A toy dog nods because a short rod links an eccentric on its crankshaft to a pin on the head's carrier. The acetal eccentric is 9 mm across and runs at 119 rpm with a throw of 1.4 mm; the acetal head pin is 3.6 mm across, 39.85 mm from the eccentric's centre. The rod has 3.3 mm of room between the eccentric's flange and the gearbox wall, less 0.3 mm where the end of the crank's journal stands in from that wall and overlaps the rim of the rod's bore, sees at most 15 N either way when a child pushes the head, runs indoors in a greased box, and is needed 100,000 times a year.

Both pins are acetal, so I take PA6 for the rod: unlike plastics wear less on each other. It is a flat moulding with both bores along the mould's opening direction.

The thickness is 2.4 mm, which leaves 0.6 mm of side play between flange and journal. The shank is 4 mm wide. Pushed endways, it buckles at about 29 N even with damp nylon's low stiffness of 1 GPa, against a load of 15 N.

The bores are 0.2 mm over their pins, at 9.2 and 3.8 mm, with a lead-in on one side for assembly. The rings round them are 1.9 and 1.7 mm thick, close to the shank's own thickness, so the piece cools evenly. R2 fillets join shank and eyes.

The model, in CadQuery:

```python
"""Nod rod."""

import math
import cadquery as cq

LEAD_IN = 0.4
CRANK_AT = (0, 63)
CRANK_ANGLE = -65
NECK_AT = (0, 101)
NOD_ARM = 13
NOD_THROW = 1.4
NOD_PHASE = 60
ECCENTRIC_D = 9
NOD_ROD_Z = (10.6, 13)
NOD_ROD_WIDE = 4
NOD_PIN_D = 3.6


def polar(at, r, angle):
    return at[0] + r * math.cos(math.radians(angle)), at[1] + r * math.sin(math.radians(angle))


def bore(body, at, d):
    """A plain hole with a lead-in at its mouth."""
    return body.faces("<Z").workplane(origin=(*at, 0)).cskHole(d, d + 1.5 * LEAD_IN, 80)


ECCENTRIC_AT = polar(CRANK_AT, NOD_THROW, CRANK_ANGLE + NOD_PHASE)
NOD_PIN_AT = polar(NECK_AT, NOD_ARM, 0)
NOD_ROD = math.dist(ECCENTRIC_AT, NOD_PIN_AT)
THICK = NOD_ROD_Z[1] - NOD_ROD_Z[0]

rod = (
    cq.Workplane("XY")
    .box(NOD_ROD, NOD_ROD_WIDE, THICK, centered=(False, True, False))
    .union(cq.Workplane("XY").circle(ECCENTRIC_D / 2 + 2).extrude(THICK))
    .union(cq.Workplane("XY").center(NOD_ROD, 0).circle(NOD_PIN_D / 2 + 1.8).extrude(THICK))
    .edges("|Z")
    .filter(lambda e: abs(abs(e.Center().y) - NOD_ROD_WIDE / 2) < 0.01)
    .fillet(2)
)
for x, d in ((0, ECCENTRIC_D), (NOD_ROD, NOD_PIN_D)):
    rod = bore(rod, (x, 0), d + 0.2)

result = rod
```
